Seven shafts of a glass conveyor are driven, linked one to the next by chains. We want one shaft that serves in all seven places.

Along the shaft from its middle:
- bearings at −870, −50 and 870 mm
- wheels at ±200, ±600 and ±1,085 mm; the outer hubs end at ±1,100
- chain sprockets, whose hubs are cross-pinned with 6 mm pins at −823.5, −3.5, 767 and 823.5 mm; each shaft uses only some of these

All bores are 25 mm, and everything slides on from the ends. The motor gives 90 N m, and 160 on starting. A wheel may carry 400 N. The shaft stands open to glass dust and water from the cutting line. 700 a year; length is free up to 2,300 mm.

Since every bore is 25 mm, the shaft is drawn bar of that size, with no turning; this proves too thin, as reckoned below. It is sawn to 2,220 mm, 10 mm beyond each outer hub.

Four 6 mm holes go right across it, one for each possible sprocket. Unused holes cost some bending strength, as reckoned below, but one drilling jig and one stock item serve all seven places.

A cross hole leaves about 2,440 mm³ of torsional section modulus, so 160 N m on starting gives 66 MPa. An outer wheel, 215 mm beyond its bearing, bends the shaft with 400 N × 215 mm = 86 N m, or 56 MPa in the full section at the bearing. The nearest cross hole lies only 46.5 mm further in. Nearly the whole moment acts there on a bending modulus of about 910 mm³, which gives about 90 MPa, and about 180 MPa at the hole's edge, reversed at every turn.

Drawn C45 yields above 400 MPa, so it carries the twist on starting easily. Reversed, it endures roughly 200 MPa under chrome, so it carries the wheels' load too, but with little to spare. The holes' edges must therefore be rounded and the unused holes filled with wax, since a burr or rust there could start a crack.

It does not carry the pull of the drive chain. This chain runs 755 mm from the middle, on a sprocket of 13 teeth and 26.5 mm radius, so 90 N m makes a pull of 3.4 kN. The bearing at 870 mm takes 2.86 kN of it, which bends the shaft at the sprocket's pin, 103 mm away, with 295 N m. That is about 320 MPa, and about 650 MPa at the hole's edge, reversed at every turn. On starting, the 320 MPa become about 575, and the shaft may stay bent.

So the shaft as drawn is too thin for its motor, and the 25 mm bores must give way. A 40 mm bar keeps a bending modulus of about 4,680 mm³ at a hole, where the same pull gives 63 MPa, and about 140 MPa at the edge. Bearings, wheel hubs and sprockets must be bored to suit. The sprockets then need more teeth to make room for the bore, which also lowers the pull.

Hard chrome, 10 µm thick, protects the bar from water and grit. The bar is ordered to a sliding fit, so that wheels and bearings still pass along it.

The model, in build123d:

```python
"""Driven shaft."""

from build123d import *

X, Y, Z = Vector(1, 0, 0), Vector(0, 1, 0), Vector(0, 0, 1)
SHAFT_D = 25
SHAFT_L = 2220
POST = (40, 40, 4)
POST_X = 870
MID_X = -50
COVER_W = 45
COVER_FACE = {"left": (-POST_X + POST[0] / 2, 1), "middle": (MID_X + POST[0] / 2, 1), "right": (POST_X - POST[0] / 2, -1)}
CHAIN_X = {k: face + way * (COVER_W / 2 - 8) for k, (face, way) in COVER_FACE.items()}
DRIVE_CHAIN_X = 755
SPROCKET_PIN_Z = 12


def spot(at, way=Z, turn=0):
    """A frame at a point, its z along way, its y upward, then turned about way."""
    way = Vector(way)
    return Plane(Vector(at), x_dir=X if abs(way.Z) > 0.999 else Z.cross(way), z_dir=way).location * Rot(0, 0, turn)


def boss(d, at, way, length, mode=Mode.ADD):
    with Locations(spot(at, way)):
        Cylinder(d / 2, length, align=(Align.CENTER, Align.CENTER, Align.MIN), mode=mode)


def opening(d, at, way, length):
    boss(d, at, way, length, Mode.SUBTRACT)


JIG_HOLES = []  # the holes of the piece last built that are drilled, reamed or tapped in a jig, or bored


def hole(d, at, way, depth, how="drill", pitch=None):
    JIG_HOLES.append(dict(d=d, at=tuple(Vector(at)), along=tuple(Vector(way)), depth=depth, how=how, pitch=pitch))
    opening(d, Vector(at) - Vector(way) * 0.01, way, depth + 0.02)


pins = [CHAIN_X[k] + way * SPROCKET_PIN_Z for k, (face, way) in COVER_FACE.items()] + [DRIVE_CHAIN_X + SPROCKET_PIN_Z]
with BuildPart() as p:
    Cylinder(SHAFT_D / 2, SHAFT_L)
    for z in pins:
        hole(6, (0, SHAFT_D / 2, z), -Y, SHAFT_D)

result = p.part
```
